An immersed vertical pump pushes fluorinated fluid up through its stages at 0.95 MPa, and this part caps the stack, turns the flow sideways and carries the whole wet end from a 60 x 3 mm column above. From the face on the top stage: that stage has a spigot 107.9 mm across and 1.5 mm long, delivers inside a 42 mm circle and is drawn up by four M6 tie bolts on a 124 mm circle, at 45° to the outlet; a 22 mm outlet tube of 19 mm bore leaves square to the shaft at 52 mm, its end 24 mm off the axis; a shaft bush, 28 mm across with a 36 mm flange below, sits from 66 to 90 mm and must not turn; the column starts at 87 mm. Stage register and bush seat must align within 0.02 mm, everything lifts through a 140 mm opening, the fluid is at −20 to 40 °C, nothing may rust, and 400 are needed a year.

A wide flange under a slim neck would waste bar: turned from 136 stock, about four fifths would become chips. So the head is investment-cast in stainless steel 304, which also welds to column and outlet tube.

- **Flange:** 136 across, so it passes the 140 opening. The pressure lifts it with 0.95 x 9,160 = 8.7 kN, or 2.2 kN a bolt, and 11.5 of thickness gives the M6 threads their length.
- **Chamber:** its 44 bore clears the 42 delivery circle. The flat face round it closes the top stage.
- **Outlet:** the tube's seat stops 2 short of the chamber, which leaves a shoulder round the 19 port.
- **Bush seat:** the chamber's roof at 66 stops the bush's flange against the pressure. A cross hole of 3 takes a pin against turning.
- **Accuracy:** welding distorts the body, so the 108 register and the 28 seat are cut afterwards, in one set-up.

The part in CadQuery (millimetres):

```python
"""Pump head. z = 0 bears on the last stage. The outlet tube leaves toward -x; the shaft passes up through the bush."""

import cadquery as cq

SLIP = 0.1  # a tube's play in a socket that is brazed or welded
EDGE, BURR = 0.5, 0.3  # chamfers: lead-ins, and edges that are only broken
STAGE_SPIGOT = 108
STAGE_LIP = 1.5
BUSH_D = 28
BUSH_Z = (66, 90)
BUSH_PIN = (3, 18)
BUSH_PIN_Z = 80
TIE_CIRCLE = 124
FLANGE_D = 136
HEAD_FLANGE, HEAD_H, HEAD_BORE, HEAD_PORT_Z, HEAD_SEAT = 10, 87, 44, 52, 24
COLUMN = (60, 3)
SOCKET = 12
FLUID = (22, 1.5)


def bore_of(tube):
    return tube[0] - 2 * tube[1]


spigot, (roof, top) = bore_of(COLUMN) - 0.3, BUSH_Z

# Half section: x is the radius, y is the height
head = (
    cq.Workplane("XZ")
    .moveTo(HEAD_BORE / 2, 0)
    .lineTo(STAGE_SPIGOT / 2, 0)
    .lineTo(STAGE_SPIGOT / 2, -STAGE_LIP + BURR)
    .lineTo(STAGE_SPIGOT / 2 + BURR, -STAGE_LIP)
    .lineTo(FLANGE_D / 2, -STAGE_LIP)
    .lineTo(FLANGE_D / 2, HEAD_FLANGE - 1)
    .tangentArcPoint((FLANGE_D / 2 - 1, HEAD_FLANGE), relative=False)
    .lineTo(COLUMN[0] / 2 + 4, HEAD_FLANGE)
    .tangentArcPoint((COLUMN[0] / 2, HEAD_FLANGE + 4), relative=False)
    .lineTo(COLUMN[0] / 2, HEAD_H - EDGE)
    .lineTo(COLUMN[0] / 2 - EDGE, HEAD_H)
    .lineTo(spigot / 2, HEAD_H)
    .lineTo(spigot / 2, top - 1)
    .lineTo(spigot / 2 - 1, top)
    .lineTo(BUSH_D / 2, top)
    .lineTo(BUSH_D / 2, roof)
    .lineTo(HEAD_BORE / 2 - 2, roof)
    .tangentArcPoint((HEAD_BORE / 2, roof - 2), relative=False)
    .close()
    .revolve(360, (0, 0, 0), (0, 1, 0))
)

# Outlet port and the socket for its tube
port = cq.Workplane("YZ", origin=(0, 0, HEAD_PORT_Z)).circle(bore_of(FLUID) / 2).extrude(-COLUMN[0])
socket = cq.Workplane("YZ", origin=(-HEAD_SEAT, 0, HEAD_PORT_Z)).circle((FLUID[0] + SLIP) / 2).extrude(-SOCKET)

# Bush pin, and M6 threads for the tie bolts
pin = cq.Workplane("YZ", origin=(0, 0, BUSH_PIN_Z)).circle(BUSH_PIN[0] / 2).extrude(COLUMN[0])
ties = (
    cq.Workplane("XY", origin=(0, 0, -STAGE_LIP))
    .polarArray(TIE_CIRCLE / 2, 45, 360, 4)
    .circle(6 / 2)
    .extrude(HEAD_FLANGE + STAGE_LIP)
)

result = head.cut(port).cut(socket).cut(pin).cut(ties)
```
